The owner pulls a box out of the rear of a floor robot. One sliding latch in the box holds it home and must let go when a finger draws it down 3 mm. It should also click in by itself when the box is pushed forward, toward -y.

In millimetres from the robot's centre (y aft) and floor (z):
- At z 44 the guide in the box is 23.6 wide from y 139.9 to 147.6, then 19.8 wide out to the rear face at y 151.5. Its walls open upward by 0.55°.
- The box's deck lies above, underside at z 69, with an opening x ±6.1, y 141.9 to 148.8. It is the upper stop.
- A spring, 6.5 across, pushes up at y 144 with about 2 N; its top is at z 47. The lower stop, at z 44, is inside the spring.
- The robot's fixed rim has its inner face at y 149 and lower edge at z 74; above z 78 is closed.

Foam seals push the box aft with an estimated 10 N. 50,000 a year.

Sliding body, finger pocket and hook are one ABS moulding, drawn along the pocket, toward the rear.

The body fills the height from spring to deck, z 47 to 69, and has about 0.1 mm of play at the foot of its guide. It is wider in front than behind, so it can't fall out of the rear slot. Its flat underside takes the spring and lands on the lower stop. The pocket, 16 mm wide, 18 mm high and nearly 9 mm deep, gives a fingertip a ledge to press down.

The hook is 12 mm wide and rises to z 76.5, so it stands 2.5 mm behind the rim. The 3 mm stroke clears that by 0.5 mm.

Its top slopes at 28° and starts at z 73.4, below the rim's edge, so pushing the box in drives the latch down. With friction of 0.3 on ramp and guide that takes about 3 N. The seals' 10 N act some 4 mm above the deck, a moment of only 40 N mm. The hook is cored to keep its walls even.

CAD program (CadQuery, mm):

```python
"""Box latch."""

from math import radians, tan
import cadquery as cq

WALL = 2
DRAFT = 0.55
BLEND = WALL / 2
HEIGHT = 81
RIM = 74
BOX_TOP = 69
LATCH_Y = (140, 147.5, 150.5)
LATCH_W = 19.4
LATCH_Z = 47
LATCH_HOOK = (-6, 6, 142, 148.7)
LATCH_RAMP = 28

(y0, y1, y2), half = LATCH_Y, LATCH_W / 2
(x0, x1, front, back), top, land = LATCH_HOOK, RIM + 2.5, 0.8
mid, tall = (LATCH_Z + BOX_TOP) / 2, BOX_TOP - LATCH_Z

body = (
    cq.Workplane("XZ", origin=(0, y1, mid))
    .rect(2 * (half + 2), tall)
    .extrude(y1 - y0, taper=DRAFT)
    .faces("<Y")
    .edges("|Z")
    .fillet(BLEND)
)
plate = cq.Workplane("XZ", origin=(0, y2, mid)).rect(LATCH_W, tall).extrude(y2 - y1)

hook_sides = (
    cq.Workplane("XZ", origin=((x0 + x1) / 2, back, (BOX_TOP - 2 + HEIGHT) / 2))
    .rect(x1 - x0, HEIGHT - BOX_TOP + 2)
    .extrude(back - y0, taper=DRAFT)
)
hook = (
    cq.Workplane("YZ")
    .polyline([
        (front, BOX_TOP - 1),
        (back, BOX_TOP - 1),
        (back, top),
        (back - land, top),
        (front, top - (back - land - front) * tan(radians(LATCH_RAMP))),
    ])
    .close()
    .extrude(7, both=True)
    .intersect(hook_sides)
)

# Two pockets in the hook, one on each side of its middle rib
pocket_x = (1 + x1 - WALL) / 2
hook_pockets = (
    cq.Workplane("ZX", origin=(0, y0, (BOX_TOP + 0.5 + HEIGHT) / 2))
    .pushPoints([(0, -pocket_x), (0, pocket_x)])
    .rect(HEIGHT - BOX_TOP - 0.5, x1 - WALL - 1)
    .extrude(back - 2.4 - y0, taper=DRAFT)
)

grip = cq.Sketch().rect(2 * (half - 1.8), tall - 2 * WALL).vertices().fillet(2)
grip_pocket = (
    cq.Workplane("XZ", origin=(0, y2 + 1, mid))
    .placeSketch(grip)
    .extrude(y2 + 1 - (y0 + 1.8), taper=DRAFT)
)

result = body.union(plate).union(hook).cut(hook_pockets).cut(grip_pocket)
```
